- A cable channel, 40 wide, 25 high and 2 thick, spans 1,276 from a bed wall to the side of a fume duct. This part joins its end to the duct.
- The duct's side is 6 mm steel, flat for 176 in height. The channel's underside meets it 58 above the flat's lower edge.
- Along the duct, the next plate stands 75 from the channel's middle.
- Load: a fitter leaning on the channel's middle with 500 N.
- The joint is permanent, in smoke and metal dust.
- Yearly need: 100.

Leaning on the channel with 500 N puts an end moment of 500 x 1,276 / 8 = 80 N m into the duct's side. Over the channel's own height of 25 mm, that is a pair of forces of 3.2 kN on a 6 mm wall. Over 100 mm it drops to 0.8 kN.

So the part is a plain square of 100 x 100, centred on the channel's height. It reaches from 20 to 120 on the duct's 176 mm flat, and stays 25 clear of the next plate.

It is 6 mm thick, like the wall it is welded to, so both heat evenly under the torch. S235 is laser-cut, with 8 mm corners so that the weld can run round without stopping. There are no holes.

The part in CadQuery (millimetres):

```python
"""Channel pad. Spreads the cable channel's end on the duct's wall.

z = 0 is the channel's underside, 58 above the lower edge of the duct's flat.
x = 0 is the face that the channel meets; the duct's side lies at x = -6.
"""

import cadquery as cq

DUCT_T = 6
CABLE_CHANNEL = (40, 25, 2)

result = (
    cq.Workplane("YZ", origin=(-DUCT_T, 0, CABLE_CHANNEL[1] / 2))
    .rect(100, 100)
    .extrude(DUCT_T)
    .edges("|X")
    .fillet(8)
)
```
